One shaft per motor, 20,000 a year. Zero is the motor's mounting face; plus is rearward.
- Output: plain, 14 h6, to -30. Belt load 245 N at -25, thrust 74 N either way, torque up to 3.82 N·m, 4500 rpm.
- Front bearing: bore 15, from 0.5 to 11.5, inner ring 21.4 outside, pressed on from the front.
- Two rotor cores: bore 14 H6, from 18.5 to 74.5, bonded on. A 2 x 2 x 20 key centred at 46.5 takes the torque and stands 0.8 out.
- Two balance rings: bore 13.95, 2 thick, one against each end of the cores, shrunk on.
- Rear bearing: bore 12, from 86.7 to 94.7, pressed on from the rear.
- Encoder hub: bore 8 H6, pushed against the rear bearing's ring by an M3 screw on the axis; its bore ends at 105.5.

The bearings must run true to each other and to the output.

Rings and cores go on from the rear, so the diameters step down that way: an 18 mm collar, 13.98 for the cores, 12.005 for the bearing and 7.995 for the hub. The collar stops the front bearing on one side and the rotor's first ring on the other.

C45 bar is turned, the keyway milled, and all five seats ground between centres so that they share one axis. Bearing seats are 0.005 mm tight; the cores have 0.02 mm of play for the bond.

The wheel's run-outs are 0.3 mm deep. The one under the front balance ring is the weakest section, 13.4 mm across. The belt puts 90 N on the rear bearing, 74.2 mm away: 90 x 74.2 / 235 mm³ = 28 MPa. The torque adds 3820 / 470 mm³ = 8 MPa of shear, which makes 32 MPa together. Even tripled at the run-out's square corner that is 96 MPa, low for C45, which bears about 250 MPa in rotating bending. This run-out is only 0.8 mm wide, so the ring still grips 1.2 mm.

The shaft ends at 105, short of the hub's floor, so the M3 screw clamps the hub on the bearing.

The model, in FreeCAD:

```python
"""Shaft."""

import FreeCAD as App
import Part
from FreeCAD import Vector
from math import radians, tan

FRAME_AT = 11.5
BRACKET_AT = 87
SEAM = 0.3  # chamfer at the end of the rear bearing's seat, which stops as far short of the ring's face
LEAD_IN = 0.5
FRONT_BEARING = (15, 35, 11)
REAR_BEARING = (12, 28, 8)
BEARING_PROUD = 0.3  # the rear bearing starts this far in front of BRACKET_AT, the face of the bracket that holds it
REAR_BEARING_AT = BRACKET_AT - BEARING_PROUD
LAMINATION_T, LAMINATIONS = 0.5, 112
STACK_AT, STACK_L = 18.5, LAMINATION_T * LAMINATIONS
STACK_END = STACK_AT + STACK_L
SHAFT_D, SHAFT_OUT = 14, 30  # 14 h6, without key
COLLAR_D, CORE_BORE, CORE_PLAY, RING_TIGHT = 18, 14, 0.02, 0.005  # the sintered cores are keyed and bonded, free of hoop stress
CORE_SEAT_D = CORE_BORE - CORE_PLAY
KEY_W = 2
KEY_L = 20
KEY_IN = 1.2
CORE_LEAD_D, STUB_D, HUB_PLAY, SHAFT_END_AT = 13.8, 8, 0.005, 105
UNDERCUT_W, UNDERCUT_DEPTH = 1.6, 0.3  # run-outs for the grinding wheel
RING_UNDERCUT_W = 0.8  # the one under the front balance ring is narrow, and leaves the ring its seat
SHAFT_DRILL_DEPTH = 9
CENTRE_D = 4
ROW_L = STACK_L / 2
BALANCE_T = 2
HUB_AT = REAR_BEARING_AT + REAR_BEARING[2]


def slope(angle):
    return tan(radians(angle))


def half_section(corners):
    """A polygon of (radius, z), to be revolved about Z."""
    points = [Vector(r, 0, z) for r, z in corners]
    return Part.Face(Part.makePolygon(points + points[:1]))


def ring(outside, inside, width, z=0):
    base = Vector(0, 0, z)
    return Part.makeCylinder(outside / 2, width, base).cut(Part.makeCylinder(inside / 2, width, base))


COLLAR_END = STACK_AT - BALANCE_T
CORE_SEAT_END = STACK_END + BALANCE_T + 1
KEY_AT, KEY_R = STACK_AT + ROW_L, CORE_SEAT_D / 2 - KEY_IN
STUB_AT = HUB_AT - SEAM
SHAFT_SEATS = [(SHAFT_D, -SHAFT_OUT, 0), (FRONT_BEARING[0] + RING_TIGHT, 0, FRAME_AT), (CORE_SEAT_D, COLLAR_END, CORE_SEAT_END + LEAD_IN),
               (REAR_BEARING[0] + RING_TIGHT, REAR_BEARING_AT, STUB_AT), (STUB_D - HUB_PLAY, STUB_AT, SHAFT_END_AT)]


def shaft_profile(stock=0):
    """The shaft from its tip to its rear end, with grinding stock on the seats."""
    out, front, core, rear, stub = (seat[0] / 2 + stock for seat in SHAFT_SEATS)
    collar, lead = COLLAR_D / 2, CORE_LEAD_D / 2
    return [(out - stock - LEAD_IN, -SHAFT_OUT), (out, LEAD_IN + stock - SHAFT_OUT), (out, 0), (front, front - out), (front, FRAME_AT),
            (collar, FRAME_AT), (collar, COLLAR_END), (core, COLLAR_END), (core, CORE_SEAT_END - stock), (lead, CORE_SEAT_END + LEAD_IN), (lead, REAR_BEARING_AT),
            (rear, REAR_BEARING_AT), (rear, STUB_AT - SEAM - stock), (rear - stock - SEAM, STUB_AT), (stub, STUB_AT),
            (stub, SHAFT_END_AT - LEAD_IN - stock), (stub - stock - LEAD_IN, SHAFT_END_AT)]


UNDERCUTS = [(SHAFT_SEATS[k][0] / 2 - UNDERCUT_DEPTH, z, RING_UNDERCUT_W if z == COLLAR_END else UNDERCUT_W) for k, z in
             enumerate((-UNDERCUT_W, FRAME_AT - UNDERCUT_W, COLLAR_END, REAR_BEARING_AT, STUB_AT))]


def make_key():
    """It lies on +x of the shaft, half in each core"""
    y, z = KEY_W / 2, (KEY_L - KEY_W) / 2
    a, b = Vector(KEY_R, y, -z), Vector(KEY_R, y, z)
    c, d = Vector(KEY_R, -y, z), Vector(KEY_R, -y, -z)
    slot = Part.Wire([
        Part.LineSegment(a, b).toShape(),
        Part.Arc(b, Vector(KEY_R, 0, KEY_L / 2), c).toShape(),
        Part.LineSegment(c, d).toShape(),
        Part.Arc(d, Vector(KEY_R, 0, -KEY_L / 2), a).toShape(),
    ])
    return Part.Face(slot).extrude(Vector(KEY_W, 0, 0))


centre = [(0, CENTRE_D / 2 / slope(30) - SHAFT_OUT), (CENTRE_D / 2, -SHAFT_OUT)]
rear_centre = [(CENTRE_D / 2, SHAFT_END_AT), (0, SHAFT_END_AT - CENTRE_D / 2 / slope(30))]
shaft = half_section(centre + shaft_profile() + rear_centre).revolve(Vector(0, 0, 0), Vector(0, 0, 1), 360)
for root, z, width in UNDERCUTS:
    shaft = shaft.cut(ring(COLLAR_D + 1, 2 * root, width, z))
shaft = shaft.cut(Part.makeCylinder(3 / 2, SHAFT_DRILL_DEPTH, Vector(0, 0, SHAFT_END_AT - SHAFT_DRILL_DEPTH)))  # M3
shaft = shaft.cut(make_key().translated(Vector(0, 0, KEY_AT)))

result = shaft.removeSplitter()
Part.show(result)
```
